- Inner half of a toy robot's forearm, which joins elbow and hand rigidly. One and the same piece has to serve both arms, turned half round about the forearm's length.
- Datum: elbow centre, z up along the forearm, x across its joint plane, y along that plane.
- Upper arm: ends in a T-shaped tongue 4 thick. Its neck, 8 wide, crosses z -3.1, and its head, 13 wide, lies from z -4.85 to -7.45.
- Hand: the same tongue, pointing up, crosses z -33.6.
- Outer half: meets it at x 0, with a boss for a 2.3 mm screw at y 0, z -21.
- The hip passes at x -11.2.
- Load: 67 N pull on the hand; drops from 0.9 m.
- 400,000 a year.

To serve both arms, the half must look the same from front and back. So its outline is symmetric about y 0 and the screw lies on the middle line. That saves a mould.

It is an ABS shell with 1.5 mm walls, 30.5 mm long and up to 22.8 mm wide. It stands 10.9 mm out from the joint, which just clears the hip. A narrower cuff marks the wrist.

Each end wall has half of a slot, 8.2 mm wide, that closes round the neck of a tongue. The heads are wider than the slots, so elbow and hand are held as soon as the halves meet. Under 67 N along the forearm the head bears on about 2 x 2.4 x 4 = 19 mm² of both halves together, or 3.5 MPa. A sideways pull levers on it and has to be tested.

One screw is enough for so short a shell. Its head sits in a well on the inner side, toward the body. A lip of 0.6 mm round the rim keeps the halves from sliding.

The model, in CadQuery:

```python
"""Forearm inner."""

import math
import cadquery as cq

WALL = 1.5
SEAM = 0.05  # each rim stands back from its parting; the halves meet on their bosses
LIP, LIP_PLAY = 0.6, 0.06  # the inner half of one rim stands out, into a rebate of the other
PAST = 1.0  # a half body runs this far past its parting
DRAFT, PIN_DRAFT = 1.5, 0.6
FAR = 260
INNER, OUTER = -1, 1  # halves of a left limb
HOLE, WELL, BOSS = 2.5, 4.8, 4.8
SPIGOT, SEAT = 0.5, 1.8  # a boss enters the well's tube by SPIGOT; the head bears at SEAT from the parting
FOREARM_TOP, WRIST = -3.1, -33.6  # from the elbow
FOREARM = [(WRIST + 1.8, -10.2, 10.2, -10, 9.9, 2.8), (-18, -11.4, 11.4, -10.9, 10.8, 2.8), (FOREARM_TOP, -10.4, 10.4, -10.1, 10, 2.8)]
CUFF = [(WRIST, -9, 9, -8.8, 8.8, 2.8), (WRIST + 7, -9.2, 9.2, -9, 9, 2.8)]
FOREARM_SCREW_Z = -21
TONGUE_THICK = 4
TONGUE_NECK = 8


def tan(degrees):
    return math.tan(math.radians(degrees))


def turned(profile):
    """A profile of (radius, depth from the parting) revolved about the screw's axis."""
    return (
        cq.Workplane("XZ", origin=(0, 0, FOREARM_SCREW_Z))
        .polyline([(INNER * w, r) for r, w in profile])
        .close()
        .revolve(360, (0, 0, 0), (1, 0, 0))
        .rotate((0, 0, FOREARM_SCREW_Z), (1, 0, FOREARM_SCREW_Z), 37)
    )


def section(z, y0, y1, base, top, n, slope, tilt):
    """Half a superellipse at z, y0 to y1 wide at base. Its sides lean in by slope, and its plane by tilt."""
    y, half, high = (y0 + y1) / 2, (y1 - y0) / 2, top - base
    lean = min(slope * abs(high), 0.6 * half)
    turns = [k * math.pi / 400 for k in range(401)]
    rise = [abs(math.sin(t)) ** (2 / n) if 0 < k < 400 else 0 for k, t in enumerate(turns)]
    fine = [complex((half - lean * r) * math.copysign(abs(math.cos(t)) ** (2 / n), math.cos(t)), abs(high) * r) for t, r in zip(turns, rise)]
    run = [0]
    for a, b in zip(fine, fine[1:]):
        run.append(run[-1] + abs(b - a))
    points = [fine[0]]
    for k in range(1, 16):
        s = run[-1] * k / 16
        i = sum(r <= s for r in run) - 1
        points.append(fine[i] + (fine[i + 1] - fine[i]) * ((s - run[i]) / (run[i + 1] - run[i])))
    points.append(fine[-1])

    def way(p):
        return cq.Vector(math.copysign(1, high) * p.imag, p.real, -tilt * p.imag)

    points = [cq.Vector(base, y, z) + way(p) for p in points]
    ends = [way(complex(-lean, k * abs(high))).normalized() * (run[-1] / 16) for k in (1, -1)]
    return cq.Wire.assembleEdges([
        cq.Edge.makeSpline(points, tangents=ends, parameters=list(range(17)), scale=False),
        cq.Edge.makeLine(points[-1], points[0]),
    ])


def even(rows):
    """Rows at even steps, on curves that pass through the given ones and never overshoot them."""
    steps = [math.hypot(b[0] - a[0], max(abs(v - u) for u, v in zip(a[1:4], b[1:4]))) for a, b in zip(rows, rows[1:])]
    rates = [[(v - u) / h for u, v in zip(a, b)] for a, b, h in zip(rows, rows[1:], steps)]
    slopes = [rates[0], *([2 * p * q / (p + q) if p * q > 0 else 0 for p, q in zip(a, b)] for a, b in zip(rates, rates[1:])), rates[-1]]
    out, count = [], min(max(round(sum(steps) / 2), 16), 30)
    for i in range(count):
        s, k = i * sum(steps) / (count - 1), 0
        while k < len(steps) - 1 and s > steps[k]:
            s, k = s - steps[k], k + 1
        t, h = s / steps[k], steps[k]
        out.append([(1 + 2 * t) * (1 - t) ** 2 * a + t * (1 - t) ** 2 * h * p + t * t * (3 - 2 * t) * b + t * t * (t - 1) * h * q
                    for a, b, p, q in zip(rows[k], rows[k + 1], slopes[k], slopes[k + 1])])
    return out


def form(rows, side, wall=0, start=None, end=None):
    """One half of a sculpted body, lofted through rows (along, from, to, low, high, fullness), wall inside its skin.
    start and end round that end off by a radius."""
    rows = [(r[0], r[1], r[2], r[3 + (side > 0)], r[5]) for r in rows]

    def near(table, k):
        return table[max(k - 1, 0)], table[min(k + 1, len(table) - 1)]

    def step(k, i):
        a, b = near(rows, k)
        return wall * math.hypot(1, (b[i] - a[i]) / (b[0] - a[0]))

    inside = [(r[0], r[1] + step(k, 1), r[2] - step(k, 2), r[3] - side * step(k, 3), r[4]) for k, r in enumerate(rows)]
    for way, radius in ((1, start), (-1, end)):
        (z, y0, y1, top, n), *rest = inside[::way]
        z, closing = z + way * wall, []
        if radius:
            radius = max(radius - wall, 0.6)
            for f in (0.12, 0.2, 0.3, 0.4, 0.5, 0.6, 0.7, 0.8, 0.87, 0.93, 0.97, 0.99, 1):
                less = radius * (1 - f)
                closing.append((z + way * radius * (1 - math.sqrt(1 - f * f)), y0 + less, y1 - less, top - side * less, n))
        inside = ((closing or [(z, y0, y1, top, n)]) + rest)[::way]
    rows, wires = even(inside), []
    for k, (z, y0, y1, top, n) in enumerate(rows):
        a, b = near(rows, k)
        steep = min(math.hypot(1, max(abs(b[1] - a[1]), abs(b[2] - a[2])) / (b[0] - a[0])), 4)
        tilt = tan(1) * (2 * (z - rows[0][0]) / (rows[-1][0] - rows[0][0]) - 1)
        wires.append(section(z, y0, y1, -side * PAST, top, n, tan(DRAFT) * steep, tilt))
    return cq.Workplane(obj=cq.Solid.makeLoft(wires))


def forearm(side, wall=0):
    return [form(FOREARM, side, wall, 1, 3), form(CUFF, side, wall, 0.8)]


def rim():
    """What the half shell gives up at its rim. It keeps a lip there."""
    given_up = cq.Workplane("YZ", origin=(-SEAM, 0, 0)).rect(FAR, FAR).extrude(FAR)
    band = cq.Workplane("YZ", origin=(LIP, 0, 0)).rect(FAR, FAR).extrude(-FAR)
    for body in forearm(OUTER, WALL / 2 + LIP_PLAY):
        given_up = given_up.cut(body.intersect(band))
    return given_up


def tongue_slot(z):
    """Room for a tongue's neck, narrowing by 1 degree. It has its size at the parting."""
    top, bottom = 2, -(TONGUE_THICK / 2 + 0.05)
    width, height = TONGUE_NECK + 0.2, 6
    return (
        cq.Workplane("YZ", origin=(top, 0, z))
        .rect(width + 2 * top * tan(1), height + 2 * top * tan(1))
        .workplane(offset=bottom - top)
        .rect(width + 2 * bottom * tan(1), height + 2 * bottom * tan(1))
        .loft(ruled=True)
    )


def screw_tube():
    """The tube round a screw's well. Its end takes the boss's spigot."""
    return turned([
        (0, SEAT), (0, 30), (WELL / 2 + 1.1 + 30 * tan(PIN_DRAFT), 30), (WELL / 2 + 1.1, 0),
        (BOSS / 2 + 0.1, 0), (BOSS / 2 + 0.07, SPIGOT), (HOLE / 2, SPIGOT), (HOLE / 2, SEAT),
    ])


def screw_well():
    return turned([(0, SEAT), (WELL / 2, SEAT), (WELL / 2 + (30 - SEAT) * tan(PIN_DRAFT), 30), (0, 30)])


def forearm_skin():
    body, cuff = forearm(INNER)
    return body.union(cuff).cut(screw_well())


def forearm_room():
    body, cuff = forearm(INNER, WALL)
    room = body.union(cuff)
    for z in (FOREARM_TOP, WRIST):
        room = room.union(tongue_slot(z))
    return room.union(rim()).cut(screw_tube())


def make_forearm_inner():
    """A half shell: its outer body less the room inside it and beyond its rim."""
    return forearm_skin().cut(forearm_room())


result = make_forearm_inner()
```
